Please design the upright that guides a robot's lifting carriage. Datum: the robot's vertical axis and the foot's top face; y points to the rear.

- It stands on the foot and carries a ring at height 504. M5 screws enter from the foot at (±31, 109), (±59, 109) and (±109, 44), and from the ring at the first and last pairs. Two 4 mm dowels at (±109, 56) locate it on the foot.
- Two 15 mm rails, 88 mm apart, seat at y = 104, with M4 screws every 60 mm from height 12 to 492. Their blocks reach x = ±61.
- Screw brackets take M6 screws at x = ±19, heights 19, 392 and 422. The upper bracket's back lies at y = 106, is 52 mm wide, runs from 386 to 429, and pushes up with 4.9 kN.
- A 5 mm gauge pin passes at x = 20, height 69.
- Round covers leave 133.5 mm radius.

Tipping moment: 85 N m, with wafers 716 mm out. Yearly need: 200.

Stiffness matters more than strength here, because any lean shows at 716 mm. A flat plate would bend, so the section is a trough: a rear web, two slanting walls about 8 mm thick, and two 10 mm side walls that come forward to y = 34. Its second moment is roughly 1.7 million mm⁴. With the carriage up, 85 N m over about 400 mm leans it 0.3 mrad, some 0.2 mm at the wafer.

Milled from solid, about 84 % of the block would become chips. At 200 a year we use 100 m of profile, enough for a die, so I extrude 6063 and machine only what must be true. The web is 11 mm thick and is milled to 10 between x = ±51.5; the steps left at both sides are straight edges for the rails. A pocket 2 mm deep takes the upper bracket, and its top edge is the ledge that carries the 4.9 kN. The outer corners lie at 130 mm radius, inside the covers.

The model, in FreeCAD:

```python
"""Backbone."""

import FreeCAD as App
import Part
from FreeCAD import Vector

ZERO_D = 5.02
LIFT_ZERO = (20, 18)
PITCH = {2: 0.4, 2.5: 0.45, 3: 0.5, 4: 0.7, 5: 0.8, 6: 1, 8: 1.25}
CLEAR = {2: 2.4, 2.5: 2.9, 3: 3.4, 4: 4.5, 5: 5.5, 6: 6.6}
TIGHT = 0.02  # comes off a hole that is pressed into
LEAD = 0.5  # left free in the pocket, below the upper bracket
FOOT_T = 20
FRAME_TOP = 524
FRAME_H = FRAME_TOP - FOOT_T
BACKBONE_HALF = [(62, 103), (104, 61), (104, 34), (114, 34), (114, 62.5), (62.5, 114)]
WEB_Y, WEB_BACK = 104, 114  # milled rail seat and the web's back
BACKBONE_TOP = [(s * x, y) for s in (-1, 1) for x, y in ((31, 109), (109, 44))]
BACKBONE_FOOT = BACKBONE_TOP + [(-59, 109), (59, 109)]
BACKBONE_PINS = [(-109, 56), (109, 56)]
RAIL_X = 44
RAIL_Z = 22
RAIL_W = 15
RAIL_PITCH = 60
RAIL_HOLES = [10 + RAIL_PITCH * k for k in range(9)]
SCREW_Z = 49
SCREW_L = 368
NUT_Z = 61
NUT_FLANGE = 10
BRACKET_SCREWS = 19
THRUST_H = 20
STEADY_Z = SCREW_Z + SCREW_L
STEADY_BACK = (-11, 32)
STEADY_ROWS = (-5, 25)
STEADY_SUNK = 2
STEADY_POCKET = (RAIL_X - RAIL_W / 2 - 0.2, 10.2)  # half width, corner radius
UP = Vector(0, 0, 1)
DOWN = Vector(0, 0, -1)
FRONT = Vector(0, -1, 0)


def on(z, spots, out=UP):
    """Mouths of holes in a level face; each mouth's direction points out of the metal."""
    return facing(out, [(x, y, z) for x, y in spots])


def facing(out, points):
    return [(Vector(*p), out) for p in points]


def drill(mouths, d, depth):
    return [Part.makeCylinder(d / 2, depth + 0.3, p + out * 0.3, out * -1) for p, out in mouths]


def tap(mouths, m, depth):
    """A blind thread, its core hole two pitches deeper."""
    return drill(mouths, m, depth) + drill(mouths, round(m - PITCH[m], 1), depth + 2 * PITCH[m])


BACKBONE_SECTION = BACKBONE_HALF + [(-x, y) for x, y in BACKBONE_HALF[::-1]]
BRACKET_SPOTS = [(x, z) for z in (SCREW_Z - THRUST_H / 2, *(STEADY_Z + row for row in STEADY_ROWS)) for x in (-BRACKET_SCREWS, BRACKET_SCREWS)]
NUT_BRACKET_Z = NUT_Z + NUT_FLANGE
POCKET_Z = (STEADY_Z + STEADY_BACK[0] - LEAD - FOOT_T, STEADY_Z + STEADY_BACK[1] - FOOT_T)

section = Part.makePolygon([Vector(x, y, 0) for x, y in BACKBONE_SECTION + BACKBONE_SECTION[:1]])
p = Part.Face(section).extrude(Vector(0, 0, FRAME_H))

edge = RAIL_X + RAIL_W / 2  # each rail lies against a datum edge
p = p.cut(Part.makeBox(2 * edge, 2, FRAME_H, Vector(-edge, WEB_Y - 2, 0)))

half, corner = STEADY_POCKET
pocket = Part.makeBox(2 * half, STEADY_SUNK, POCKET_Z[1] - POCKET_Z[0], Vector(-half, WEB_Y, POCKET_Z[0]))
pocket = pocket.makeFillet(corner, [e for e in pocket.Edges if abs(e.Vertexes[0].Y - e.Vertexes[1].Y) > 1])
p = p.cut(pocket)

holes = drill(facing(FRONT, [(x, WEB_Y, RAIL_Z - FOOT_T + z) for x in (-RAIL_X, RAIL_X) for z in RAIL_HOLES]), 4, WEB_BACK - WEB_Y)
holes += drill(facing(FRONT, [(x, WEB_Y, z - FOOT_T) for x, z in BRACKET_SPOTS]), CLEAR[6], WEB_BACK - WEB_Y)
holes += drill(facing(FRONT, [(LIFT_ZERO[0], WEB_Y, NUT_BRACKET_Z + LIFT_ZERO[1] - FOOT_T)]), ZERO_D, WEB_BACK - WEB_Y)
holes += tap(on(0, BACKBONE_FOOT, DOWN) + on(FRAME_H, BACKBONE_TOP), 5, 12)
holes += drill(on(0, BACKBONE_PINS, DOWN), 4 - TIGHT, 14)
for hole in holes:
    p = p.cut(hole)

result = p.removeSplitter()
Part.show(result)
```
